- Closes a small bin for glass off-cuts in the side of a hand tool.
- Datum: hinge axis, level with the bin's rim; x inward, y rearward, z up.
- Rim: x 1.9 to 20.0, y -22.2 to 23.2, widest in the middle like the tool's side, wall 1.4. The tool's deck beside it is at z 3.6 and the cover should continue it.
- Hinge: bin lug 6.8 wide, centred on y 0, radius 1.6. It grips a coiled pin 14 long, 1.62 in diameter where free.
- Open stop: ledges on the bin, y 3.4 to 7 either side, take a flat lying 1.9 outside the axis, at 135°.
- Magnet in the bin: 3 x 2 mm, 0.4 under the rim, at x 17.05, y -19.2. It should hold the cover shut.
- Opened by a fingertip, perhaps gloved.
- 3,000 a year.

A thin shell with hinge cheeks and a finger tab suits injection moulding, in ABS. It parts at the rim. The inside is only 2.2 mm deep, so I leave its walls straight.

The shell follows the bin's outline, 3.6 high with a 1.4 roof and 1.4 walls, and a 0.7 chamfer round the top. Around the magnet the wall thickens to a boss, with a 3.1 seat 2.4 deep. A 3 x 2 magnet sits 0.4 inside it, so the pair pulls across 0.8 mm and never strikes.

Two cheeks, 14 mm over their outsides, straddle the lug with 0.2 at each side. They are drilled in line to 1.7 after moulding, so the cover turns on the pin that the lug grips. A bar joins them above the lug. Their outer flats lie 1.9 from the axis and lean on the bin's ledges at 135°.

At the front a 1.4 thick tab stands out where the outline narrows, and a fingertip can lift it.

CAD program (FreeCAD, mm):

```python
"""Bin cover, in the tool's coordinates: the hinge axis lies at x 34.8, y 0.5, z 21.9, and x points outward, to the tool's right; y is rearward and z up."""

import math

import FreeCAD as App
import Part
from FreeCAD import Vector

DECK = 25.5
FRONT, REAR = -30, 42.5
WING_X = 32.9
PLAN = [(18.5, REAR, 1.5), (20, 21.7, 6), (WING_X, 10.2, 4), (WING_X, -10, 4), (21.1, -18.7, 6), (19.7, FRONT, 3.5)]
EDGE = 0.7
SIDE_X, BAY_FRONT, BAY_REAR = 14.5, -22, 24  # the bin's bay
MAGNET_T = 2
BIN_TOP = 21.9
WALL = 1.4
BIN_GAP = 0.3
BIN_PIN_X = 34.8
BIN_PIN_Y = 0.5
CHEEK_HOLE = 1.7
BIN_LUG_R = 1.6
BIN_LUG_W = 6.8
CHEEK_R = 1.9
CHEEK_W = 14
BAR_Z = 1.9
COVER_TAB = [(20, -15), (28, -9), (30.6, -11), (30.6, -14.8, 1.5), (21, -21.7, 1), (20, -21.7)]
COVER_MAGNET = (17.75, -18.7)
COVER_MAGNET_D = 3
COVER_MAGNET_SUNK = 0.4


def rounding(corners, i, radius):
    """The start, end and centre of the arc that rounds corner i."""
    corner = Vector(*corners[i][:2])
    back = (Vector(*corners[i - 1][:2]) - corner).normalize()
    ahead = (Vector(*corners[(i + 1) % len(corners)][:2]) - corner).normalize()
    half = back.getAngle(ahead) / 2
    reach = radius / math.tan(half)
    centre = corner + (back + ahead).normalize() * (radius / math.sin(half))
    return corner + back * reach, corner + ahead * reach, centre


def profile(spans):
    """A face bounded by arcs (start, end, centre) and the lines between them; a sharp corner has no centre."""
    edges = []
    for i, (start, end, centre) in enumerate(spans):
        if centre is not None:
            bisector = (start + end - centre * 2).normalize()
            middle = centre + bisector * (start - centre).Length
            edges.append(Part.Arc(start, middle, end).toShape())
        following = spans[(i + 1) % len(spans)][0]
        if (following - end).Length > 1e-6:
            edges.append(Part.makeLine(end, following))
    return Part.Face(Part.Wire(edges))


def outline(corners, radius=0):
    """A face through (x, y) or (x, y, corner radius)."""
    spans = []
    for i, c in enumerate(corners):
        if r := c[2] if len(c) > 2 else radius:
            spans.append(rounding(corners, i, r))
        else:
            spans.append((Vector(*c[:2]), Vector(*c[:2]), None))
    return profile(spans)


def raised(face, height):
    """A face extruded upward from the top of the bin."""
    return face.translated(Vector(0, 0, BIN_TOP)).extrude(Vector(0, 0, height))


def block(x0, y0, z0, x1, y1, z1):
    """A box between two opposite corners."""
    return Part.makeBox(x1 - x0, y1 - y0, z1 - z0, Vector(x0, y0, z0))


def bin_plan():
    x, rear, front = SIDE_X + BIN_GAP, BAY_REAR - BIN_GAP, BAY_FRONT + BIN_GAP
    return [(x, rear), (x, front), (20.7, front), (*PLAN[4][:2], 3), PLAN[3], PLAN[2], (*PLAN[1][:2], 3), (19.85, rear)]


def bin_mouth():
    corners = bin_plan()
    side, rear = corners[0][0] + WALL, corners[0][1] - WALL

    # the plan's arcs, moved inward by the wall; the first and last are hollow
    arcs = []
    for i, grow in ((3, WALL), (4, -WALL), (5, -WALL), (6, WALL)):
        radius = corners[i][2]
        start, end, centre = rounding(corners, i, radius)
        scale = (radius + grow) / radius
        arcs.append((centre + (start - centre) * scale, centre + (end - centre) * scale, centre))

    # the last arc runs into the rear wall
    start, end, centre = arcs[3]
    radius = (start - centre).Length
    arcs[3] = (start, Vector(centre.x - math.sqrt(radius**2 - (rear - centre.y) ** 2), rear), centre)

    # the magnet's post, blended into the walls on both sides
    magnet = Vector(*COVER_MAGNET)
    r = COVER_MAGNET_D / 2 + WALL
    blend = 1
    x = side + blend
    left = Vector(x, magnet.y + math.sqrt((r + blend) ** 2 - (x - magnet.x) ** 2))

    start, end, centre = arcs[0]
    radius = (start - centre).Length
    distance = (centre - magnet).Length
    along = (distance**2 + (r + blend) ** 2 - (radius + blend) ** 2) / (2 * distance)
    across = math.sqrt((r + blend) ** 2 - along**2)
    u = (centre - magnet).normalize()
    right = magnet + u * along + Vector(-u.y, u.x) * across

    post_left = magnet + (left - magnet) * (r / (r + blend))
    post_right = magnet + (right - magnet) * (r / (r + blend))
    wall_right = centre + (right - centre) * (radius / (radius + blend))
    arcs[0] = (wall_right, end, centre)

    corner = Vector(side, rear)
    return profile(
        [
            (corner, corner, None),
            (Vector(side, left.y), post_left, left),
            (post_left, post_right, magnet),
            (post_right, wall_right, right),
            *arcs,
        ]
    )


MAGNET_SEAT_H = COVER_MAGNET_SUNK + MAGNET_T

y0, y1, top = BIN_PIN_Y - CHEEK_W / 2, BIN_PIN_Y + CHEEK_W / 2, DECK - EDGE

cover = raised(outline(bin_plan(), 0.8), DECK - BIN_TOP)
cover = cover.makeChamfer(EDGE, [e for e in cover.Edges if all(abs(v.Z - DECK) < 1e-6 for v in e.Vertexes)])
cover = cover.fuse(raised(outline(COVER_TAB), WALL))
cover = cover.cut(raised(bin_mouth(), DECK - WALL - BIN_TOP))
cover = cover.cut(Part.makeCylinder((COVER_MAGNET_D + 0.1) / 2, MAGNET_SEAT_H, Vector(*COVER_MAGNET, BIN_TOP)))

# cheeks
cover = cover.fuse(block(WING_X - 0.5, y0, BIN_TOP, BIN_PIN_X + CHEEK_R, y1, top))
cover = cover.fuse(Part.makeCylinder(BIN_LUG_R, CHEEK_W, Vector(BIN_PIN_X, y0, BIN_TOP), Vector(0, 1, 0)))
y0, y1 = BIN_PIN_Y - BIN_LUG_W / 2 - 0.2, BIN_PIN_Y + BIN_LUG_W / 2 + 0.2
cover = cover.cut(block(WING_X, y0, BIN_TOP - CHEEK_R, BIN_PIN_X + CHEEK_R, y1, BIN_TOP + BAR_Z))
cover = cover.cut(block(WING_X, y0, BIN_TOP, BIN_PIN_X + 0.3, y1, DECK))
cover = cover.cut(Part.makeCylinder(CHEEK_HOLE / 2, 2 * CHEEK_W, Vector(BIN_PIN_X, -CHEEK_W, BIN_TOP), Vector(0, 1, 0)))

result = cover.removeSplitter()
Part.show(result)
```
